- Sits between a broadcast camera and the shelf that carries it, and lets the camera slide fore and aft for balance.
- Datum: the middle of the shelf's four M5 screws, x towards the lens. They come from below at (±22, ±22) and reach 8 mm past the shelf, which spans x ±42.
- The camera's base is flat, 112 mm wide, from x -138 to 30. Two plugs enter it from below at x -129 and slide with it: power at y 10, 12.4 mm across, and picture at y -30, 14.4 mm across. Its two 3/8-16 sockets, 9 mm deep, are at x -87 and -57 on the centreline. The camera must slide 20 mm back and 6 mm forward.
- Camera screws are 19 mm long, with 14.3 mm heads.
- A clamp for the lens rods hangs below at x 85, on two M5 screws at y ±10 that reach up 9 mm.
- 6 kg, with 3 g bumps, outdoors. 40 a year.

Thickness comes from the screws. A 19 mm camera screw in a 9 mm socket needs a plate thicker than 10 mm. At 12 mm it bites 7 mm, and the M5 screws from below, up to 9 mm long in the plate, don't reach the camera.

The plate is milled from 6061, 212 × 70 mm, from x -115 to 97, to span from the camera's rear screw to the rod clamp. The picture plug sets its rear edge: at the full 6 mm forward the plug reaches x -115.8, and clears the edge by 0.8 mm. An edge at x -120 would meet the plug after 1.8 mm, and at 6 mm the two would overlap by 4.2 mm. Behind the slot 3 mm of metal remains, and with the camera fully back the rear screw's head still lies wholly on the plate.

One slot, 10 mm wide, runs between centres at x -107 and -51 and serves both camera screws. At its front end the screw heads still clear the shelf's edge by almost 2 mm.

A 28 mm wide window from x -36 to 71 takes out metal between the two rows of M5 threads. What remains is 42 × 12 mm, and the shelf backs it under the front of the camera, where a bump presses hardest.

The model, in build123d:

```python
"""Camera plate."""

from build123d import *

Z = Vector(0, 0, 1)
BOTH = (1, -1)
CRADLE_T = 12
CAMERA_SCREW_X = (-87, -57)
CAMERA_SLIDE = (-20, 6)
CAMERA_PLATE_SCREWS = [(x * 22, y * 22) for x in BOTH for y in BOTH]
ROD_CLAMP_X = 85


def along(origin, way, x_dir=None):
    return Plane(Vector(origin), x_dir=x_dir, z_dir=way).location


def rod(d, start, way, length, mode=Mode.ADD):
    with Locations(along(start, way)):
        Cylinder(d / 2, length, align=(Align.CENTER, Align.CENTER, Align.MIN), mode=mode)


def bore(d, start, way, depth):
    rod(d, start, way, depth, Mode.SUBTRACT)


def block(x, y, z, r=0, about=Axis.Z, mode=Mode.ADD):
    """A block between the given limits, with its edges along one axis rounded."""
    with BuildPart(mode=Mode.PRIVATE) as box:
        with Locations((sum(x) / 2, sum(y) / 2, sum(z) / 2)):
            Box(abs(x[1] - x[0]), abs(y[1] - y[0]), abs(z[1] - z[0]))
        if r:
            fillet(box.edges().filter_by(about), r)
    add(box.part, mode=mode)


def span(size, middle=0):
    return middle - size / 2, middle + size / 2


rear, front = (x + slide for x, slide in zip(CAMERA_SCREW_X, CAMERA_SLIDE))
with BuildPart() as plate:
    block((-115, ROD_CLAMP_X + 12), span(70), (0, CRADLE_T), 6)  # its rear edge clears the picture plug when the camera is fully forward
    block((-36, ROD_CLAMP_X - 14), span(28), (0, CRADLE_T), 6, mode=Mode.SUBTRACT)
    for x, y in CAMERA_PLATE_SCREWS + [(ROD_CLAMP_X, 10), (ROD_CLAMP_X, -10)]:
        bore(5, (x, y, 0), Z, CRADLE_T)
    with BuildSketch():
        with Locations(((rear + front) / 2, 0)):
            SlotCenterToCenter(front - rear, 10)  # for 3/8-16 UNC camera screws; the camera slides along to balance tilt
    extrude(amount=CRADLE_T, mode=Mode.SUBTRACT)

result = plate.part
```
